Inside a gripper for moulding sprues, a sliding steel wedge spreads two levers. Each lever meets the wedge through a small part that turns on a pin, and this is the part to design.

- Datum: the pin's axis. The pin is 3 mm across and fixed in a fork whose slot is 7 mm wide. The slot's floor is 8 mm from the axis.
- The wedge has ground flats at 20 degrees to its line of travel, and a nose 2 mm thick.
- With the gripper open, the two pins are 10.8 mm apart, and the nose must fit between the two parts.
- Load: 210 N square to the flat, once a cycle, for millions of cycles.
- Hardly any grease gets there.
- Two are used in each gripper, 600 a year.

The part should be as large as the nose allows, because a larger radius lowers the contact pressure. At 8 mm across, two rollers leave 10.8 − 8 = 2.8 mm for the 2 mm nose.

Its width is 6.6 mm, which leaves 0.2 mm to each side of the fork. After the edge chamfers, 5.6 mm bears on the flat. The line load is 210 / 5.6 = 38 N/mm, and the contact pressure about 590 MPa. Soft steel would wear flat under that, so the material is bearing steel 100Cr6, hardened to 58 to 62 HRC after turning and reaming. The bar comes annealed, and unhardened it would wear flat too.

The bore is reamed to 3.05 mm and runs straight on the pin. Pressure there is 210 / (3 × 6.6) = 11 MPa, low enough for small turns with little grease. 

The form is a plain ring, turned from bar.

The part in CadQuery (millimetres):

```python
"""Roller."""

import cadquery as cq

LEAD_IN = 0.5

ROLLER = (8, 6.6)
ROLLER_PIN_D = 3

diameter, length = ROLLER

result = (
    cq.Workplane("XY")
    .circle(diameter / 2)
    .extrude(length)
    .faces("<Z or >Z")
    .edges()
    .chamfer(LEAD_IN)
    .faces(">Z")
    .workplane(origin=(0, 0, length))
    .hole(ROLLER_PIN_D + 0.05)
)
```
